Please design the rigid body of a prosthetic index finger. It pinches against the thumb with 30 N, and its tip may be prised with 135 N. Origin: the knuckle axle, x forward, z up; y = 0 is the middle of the steel tongue that carries the finger.

- **Tongue:** 3 mm thick, pointing 17° downward from the axle. It tapers from 11 to 6 mm wide over 37 mm and has a round end. An M2.5 thread crosses it 33 mm out; a screw can enter only from the thumb's side.
- **Knuckle cover:** a drum of 17 mm radius round the axle.
- **Thumb tip, closed on a comb 3.7 mm thick:** centre at x = 33, z = -50, and 6 mm from y = 0 towards the middle finger; radius 8.8 mm.
- **Middle finger:** its surface is 11.3 mm away at the knuckle and 9.8 mm at the bend.
- **Skin:** a bought silicone sleeve, 1 mm thick, covers the finger.

It must come off for service. One a year.

A curved, tapering body made once a year is a job for powder printing, in PA12. The shape follows a curve that bends down to a tip centre at x = 51, z = -41, facing the thumb. Its radius falls from 9.3 mm at the root to 6.6 mm at the tip. With the 1 mm sleeve on, it still clears the middle finger by a few tenths.

The root is hollowed to a 17.5 mm radius, so it swings 0.5 mm clear of the knuckle cover. A tapered slot with 0.1 mm of play all round slides over the tongue. One M2.5 screw keeps the finger on, with its head sunk from the thumb's side onto 2 mm of plastic; the sleeve covers it.

Beyond the tongue the finger is solid. Prised with 135 N about 32 mm from the tongue's end, it sees roughly 135 × 32 / 400 = 11 MPa.

CAD program (FreeCAD, mm):

```python
"""Index finger. The origin is on the wrist's flexion axis: the knuckle axle lies at x = 84, z = 6, the middle of the tongue at y = -38, and y runs toward the middle finger."""

import math
import FreeCAD as App
import Part
from FreeCAD import Vector

CLEAR = {1.6: 1.8, 2: 2.2, 2.5: 2.7, 3: 3.3, 4: 4.4, 5: 5.3}


def polar(r, angle):
    return (r * math.cos(math.radians(angle)), r * math.sin(math.radians(angle)))


def belt_round(circles):
    """The outline that a band takes round circles (x, y, r), given anticlockwise."""
    pairs = list(zip(circles, [*circles[1:], circles[0]]))
    normals = [math.degrees(math.atan2(b[1] - a[1], b[0] - a[0]) - math.acos((a[2] - b[2]) / math.dist(a[:2], b[:2]))) for a, b in pairs]
    on = lambda c, angle: Vector(c[0], c[1], 0) + Vector(*polar(c[2], angle), 0)
    edges = []
    for k, (a, b) in enumerate(pairs):
        middle = normals[k - 1] + (normals[k] - normals[k - 1]) % 360 / 2
        edges.append(Part.Arc(on(a, normals[k - 1]), on(a, middle), on(a, normals[k])).toShape())
        edges.append(Part.LineSegment(on(a, normals[k]), on(b, normals[k])).toShape())
    return Part.Face(Part.Wire(edges))


def drill(at, d, depth, bore):
    """A hole that runs down -z of a point, with a counterbore (diameter, depth)."""
    down = Vector(0, 0, -1)
    hole = Part.makeCylinder(d / 2, depth, at, down)
    return hole.fuse(Part.makeCylinder(bore[0] / 2, bore[1], at, down))


KNUCKLE = (84, 6)
CORE_T = 3
CORE_Y = (-36.5, -18.4, 14)
TONGUES, TONGUE_ROOT, TONGUE_TIP = ((37, -17), (39, -9), (34, -9)), 5.5, 3  # length and angle of each; half widths
TONGUE_SCREW, DIGIT_WALL, DIGIT_SINK, DIGIT_PLAY = 4, 2.1, 5.2, 0.1
ROLL_R = 17
INDEX = ((88, -37.4, 6, 10.3), (104, -38, 2, 10), (119, -38, -7, 9.5), (130, -36.8, -22, 8.6), (135, -35, -35, 7.6))  # x, y, z, radius
SLEEVE_T = 1


def across(point, y):
    """The place of a flat piece across the hand: its x and y are the hand's x and z, its z points to the thumb's side."""
    return App.Placement(Vector(point[0], y, point[1]), App.Rotation(Vector(1, 0, 0), 90))


def tongue(length, grown=0.0):
    return belt_round([(0, 0, TONGUE_ROOT + grown), (length, 0, TONGUE_TIP + grown)])


def digit(rows, grown=0.0):
    """A finger through rows (x, y, z, radius), with a round tip."""
    curve = Part.BSplineCurve()
    curve.interpolate([Vector(*r[:3]) for r in rows])
    path, last = curve.toShape(), len(rows) - 1
    rings = []
    for k in range(15):
        row, part = divmod(k * last / 14, 1)
        radius = rows[int(row)][3] * (1 - part) + rows[min(int(row) + 1, last)][3] * part + grown
        u = path.getParameterByLength(path.Length * k / 14)
        rings.append((path.valueAt(u), path.tangentAt(u), radius))
    tip, way, radius = rings[-1]
    rings += [(tip + way * rise, way, r) for r, rise in (polar(radius, a) for a in (24, 46, 65, 81))]
    wires = []
    for at, way, r in rings:
        side = Vector(0, 1, 0).cross(way)
        wire = Part.Wire(Part.makeCircle(r))
        wire.Placement = App.Placement(at, App.Rotation(side, way.cross(side), way, "ZXY"))
        wires.append(wire)
    return Part.makeLoft(wires, True, False, False, 8)


def tongue_slot(place, length, outline):
    """The slot for a tongue, and the counterbore of its screw."""
    slot = outline.translated(Vector(0, 0, -DIGIT_PLAY)).extrude(Vector(0, 0, CORE_T + 2 * DIGIT_PLAY))
    top = Vector(length - TONGUE_SCREW, 0, CORE_T + DIGIT_WALL + 15)
    screw = drill(top, CLEAR[2.5] + 0.2, 15 + DIGIT_WALL + CORE_T + 1, bore=(DIGIT_SINK, 15))
    return [s.transformed(place.toMatrix()) for s in (slot, screw)]


def finger_root(finger, place, length):
    """Hollows a finger's root for the knuckle roll and its core."""
    roll = Part.makeCylinder(ROLL_R + 0.5, 120, Vector(KNUCKLE[0], 60, KNUCKLE[1]), Vector(0, -1, 0))
    for tool in [roll, *tongue_slot(place, length, tongue(length, grown=DIGIT_PLAY))]:
        finger = finger.cut(tool)
    return finger


rows = INDEX
length, angle = TONGUES[0]
place = across(KNUCKLE, CORE_Y[0]) * App.Placement(Vector(), App.Rotation(Vector(0, 0, 1), angle))

finger = finger_root(digit(rows, -SLEEVE_T), place, length)

result = finger.removeSplitter()
Part.show(result)
```
